A furnace's steel door gets hot, and the operator needs a cooler surface in front of it. The door is 716 wide and 690 high. From its middle, threaded M5 supports 30 tall stand at 280 to left and right, level with the middle and 270 above and below it. Two hinge arms cross the door 200 above and below the middle; they stand 24.4 out from it, run to the hinges on the left and end 300 to the right. A lifting lug 28 tall stands on the door's upright centre line, from 230 to 280 above the middle. The handle's feet, tapped M6, are 210 to the right, 80 above and below the middle. Four more supports flank them, 20 to either side, to lead the pull into the door. A switch occupies the door's lowest 30, and a gauge stands above its upper edge. Air must flow behind the guard. 60 a year.

What cools the operator's side is the air gap, so the guard is a light tray that stands 30 off the door: 1.52 mm DC01, laser cut, folded and powder coated. At 620 x 600 it keeps 45 clear of the door's upper and lower edges and covers the ends of the arms.

Top, bottom and right side are folded back by 24. This keeps fingers out yet leaves 7.5 to the door, through which air enters. The left side stays open for the hinge arms, which pass 5.6 under the sheet. The lifting lug comes closest, 2 under it, so the supports must not be made shorter.

Near the top and the bottom lie two rows each of seven slots, 38 x 6, so that warm air rises through the gap and leaves. Ten 5.5 holes match the supports and two 6.6 holes the handle. Thin sheet alone would flex under the handle; the four supports beside its feet prevent that.

CAD program (FreeCAD, mm):

```python
"""Door guard."""

import math

import FreeCAD as App
import Part
from FreeCAD import Vector

SHEET = 1.52
CLEAR = {3: 3.4, 4: 4.5, 5: 5.5, 6: 6.6, 8: 9, 10: 11}  # clearance holes, ISO 273
SLOT = (38, 6)
SLOT_PITCH = 69
DOOR_GUARD = (620, 600)
DOOR_GUARD_FOLD = 24
DOOR_GUARD_SCREWS = (560, 270, 2, 3)
DOOR_GUARD_ROWS, DOOR_GUARD_SLOTS = (250, 270), 7
HANDLE_X = 210
HANDLE_SPAN = 160
HANDLE_BUSHES = 40  # a bush on either side of each foot leads the hand's pull into the door
RIGHT = Vector(1, 0, 0)
LEFT = Vector(-1, 0, 0)
REAR = Vector(0, 1, 0)
FRONT = Vector(0, -1, 0)
SIDES = (-1, 1)


def grid(dx, dy, nx=2, ny=2):
    return [((i - (nx - 1) / 2) * dx, (j - (ny - 1) / 2) * dy) for i in range(nx) for j in range(ny)]


def tray(w, h, folds, t=SHEET):
    """Folded sheet with its face on z = 0 and folds (lower, right, upper, left) toward -z; inside radius t."""
    r = 2 * t
    low, right, high, left = (r if fold else 0 for fold in folds)
    flat_w, flat_h, x, y = w - left - right, h - low - high, (left - right) / 2, (low - high) / 2
    edges = (
        (Vector(x, -h / 2, 0), FRONT, flat_w),
        (Vector(w / 2, y, 0), RIGHT, flat_h),
        (Vector(x, h / 2, 0), REAR, flat_w),
        (Vector(-w / 2, y, 0), LEFT, flat_h),
    )
    sheet = Part.makeBox(flat_w, flat_h, t, Vector(x - flat_w / 2, y - flat_h / 2, -t))
    flanges = []
    for fold, (at, out, long) in zip(folds, edges):
        if fold:
            along = Vector(out.y, -out.x, 0)
            start = at - along * (long / 2)

            def point(u, v):
                return start + out * u + Vector(0, 0, v)

            outer = -r + r * math.sqrt(0.5)
            inner = -r + t * math.sqrt(0.5)
            profile = [Part.Arc(point(-r, 0), point(outer, outer), point(0, -r)).toShape()]
            profile += Part.makePolygon([point(0, -r), point(0, -fold), point(-t, -fold), point(-t, -r)]).Edges
            profile.append(Part.Arc(point(-t, -r), point(inner, inner), point(-r, -t)).toShape())
            profile.append(Part.makeLine(point(-r, -t), point(-r, 0)))
            flanges.append(Part.Face(Part.Wire(profile)).extrude(along * long))
    return sheet.multiFuse(flanges).removeSplitter()


def hole(x, y, diameter):
    return Part.makeCylinder(diameter / 2, SHEET, Vector(x, y, -SHEET))


def slot(x, y, length, width):
    """Slot along x through the sheet, length over its round ends."""
    r = width / 2
    a = length / 2 - r
    outline = Part.Wire([
        Part.makeLine(Vector(x - a, y - r, -SHEET), Vector(x + a, y - r, -SHEET)),
        Part.Arc(Vector(x + a, y - r, -SHEET), Vector(x + a + r, y, -SHEET), Vector(x + a, y + r, -SHEET)).toShape(),
        Part.makeLine(Vector(x + a, y + r, -SHEET), Vector(x - a, y + r, -SHEET)),
        Part.Arc(Vector(x - a, y + r, -SHEET), Vector(x - a - r, y, -SHEET), Vector(x - a, y - r, -SHEET)).toShape(),
    ])
    return Part.Face(outline).extrude(Vector(0, 0, SHEET))


GUARD_FIXINGS = grid(*DOOR_GUARD_SCREWS) + [(HANDLE_X + x, y) for x, y in grid(HANDLE_BUSHES, HANDLE_SPAN)]

guard = tray(*DOOR_GUARD, [DOOR_GUARD_FOLD] * 3 + [0])
cutters = [hole(x, y, CLEAR[5]) for x, y in GUARD_FIXINGS]
cutters += [hole(HANDLE_X, side * HANDLE_SPAN / 2, CLEAR[6]) for side in SIDES]
for row in DOOR_GUARD_ROWS:
    cutters += [slot(x, y, *SLOT) for x, y in grid(SLOT_PITCH, 2 * row, DOOR_GUARD_SLOTS, 2)]
guard = guard.cut(cutters)

result = guard
Part.show(result)
```
